At the lower end of a tamper's air-filled handle tube, this part closes the tube at up to 6.9 bar and guides it over 119 mm of travel on a hardened 27.95 mm shaft, with a side load of up to 1.3 kN. Up from the tube's end, the tube has a recess 40 mm wide and 5 mm deep for a 36 x 2.5 mm O-ring, then an M39 x 1.5 thread to 52 mm; a 55 mm washer, 1 mm thick, lies under the tube and is folded down onto this part as a lock, 23 mm from the axis. A spring of 36 mm outside and 28.8 mm inside diameter presses on the top with up to 431 N, and at the end of travel a collar with a 46.5 mm hole strikes the washer's rim with up to 35 kN (estimated), all inside a 60 mm bore, where a snap ring that this part passes through leaves 56.8 mm; the yearly need is 400.

Sliding on hard steel with only oily air for lubrication points to phosphor bronze, turned from bar with two flats milled.

The head is 55 mm across and 8 mm thick, so it backs the washer where the collar strikes, except at the flats, and clears the snap ring in the 60 mm bore by 0.9 mm all round. Its flats, 46 mm apart, take the spanner and the washer's fold.

The pull at the end stop goes through the 36 mm relief below the thread: 35,000 / 402 mm² = 87 MPa. This relief also seats the tube's O-ring, squeezed 20%. The thread is 44 mm long.

The bore fits the shaft only from 7 to 33 mm above the lower face and is eased to 28.4 mm elsewhere, so the nut can line up with the handle's upper guide. The side load gives 1,300 / (28 × 26) = 1.8 MPa. An inner groove of 33 mm holds a 28 x 3 mm O-ring on the shaft with 16% squeeze.

The model, in FreeCAD:

```python
"""Locknut. z runs up from the head's lower face; the tube's end lies at z = 9."""

import FreeCAD as App
import Part
from FreeCAD import Vector

SHAFT_BORE = 28
NUT_HEAD_L = 8
WASHER_T = 1
TUBE_THREAD = 39
TUBE_RING = (36, 2.5)
NUT_D, NUT_AF, NUT_L = 55, 46, 57
NUT_EASED_D, NUT_GUIDE_Z = 28.4, 33  # it bears only between its seal and here, so that it can line up with the handle's upper guide
NUT_GROOVE = (33, 3, 7)
NUT_RELIEF = (TUBE_RING[0], NUT_HEAD_L + WASHER_T, NUT_HEAD_L + WASHER_T + 4)
NUT_OUTSIDE = [(NUT_D, 0), (NUT_D, NUT_HEAD_L), (TUBE_THREAD, NUT_HEAD_L), (TUBE_THREAD, NUT_L)]
NUT_INSIDE = [(NUT_EASED_D, NUT_L), (NUT_EASED_D, NUT_GUIDE_Z + 1), (SHAFT_BORE, NUT_GUIDE_Z), (SHAFT_BORE, NUT_GROOVE[2]), (NUT_EASED_D, NUT_GROOVE[2] - 1), (NUT_EASED_D, 0)]


def circles(shape, d, z):
    """The circular edges of diameter d at height z."""
    return [
        e for e in shape.Edges
        if isinstance(e.Curve, Part.Circle)
        and abs(e.Curve.Radius - d / 2) < 1e-5
        and abs(e.Curve.Center.z - z) < 1e-5
    ]


points = [Vector(d / 2, 0, z) for d, z in NUT_OUTSIDE + NUT_INSIDE]
profile = Part.Face(Part.makePolygon(points + points[:1]))
nut = profile.revolve(Vector(0, 0, 0), Vector(0, 0, 1), 360)

# Both rims of the head, then the ends of the bore and of the thread
nut = nut.makeChamfer(0.5, circles(nut, NUT_D, 0) + circles(nut, NUT_D, NUT_HEAD_L))
nut = nut.makeChamfer(0.5, circles(nut, NUT_EASED_D, 0))
nut = nut.makeChamfer(1, circles(nut, TUBE_THREAD, NUT_L))
nut = nut.makeChamfer(0.3, circles(nut, NUT_EASED_D, NUT_L))

# Thread relief outside, seal groove in the bore
d, start, end = NUT_RELIEF
ring = Part.makeCylinder(NUT_D / 2, end - start, Vector(0, 0, start))
ring = ring.cut(Part.makeCylinder(d / 2, end - start, Vector(0, 0, start)))
nut = nut.cut(ring)
d, start, end = NUT_GROOVE
nut = nut.cut(Part.makeCylinder(d / 2, end - start, Vector(0, 0, start)))

# Spanner flats; the thread is narrower than they are
nut = nut.common(Part.makeBox(NUT_AF, 2 * NUT_D, 2 * NUT_L + 2, Vector(-NUT_AF / 2, -NUT_D, -NUT_L - 1)))

result = nut
Part.show(result)
```
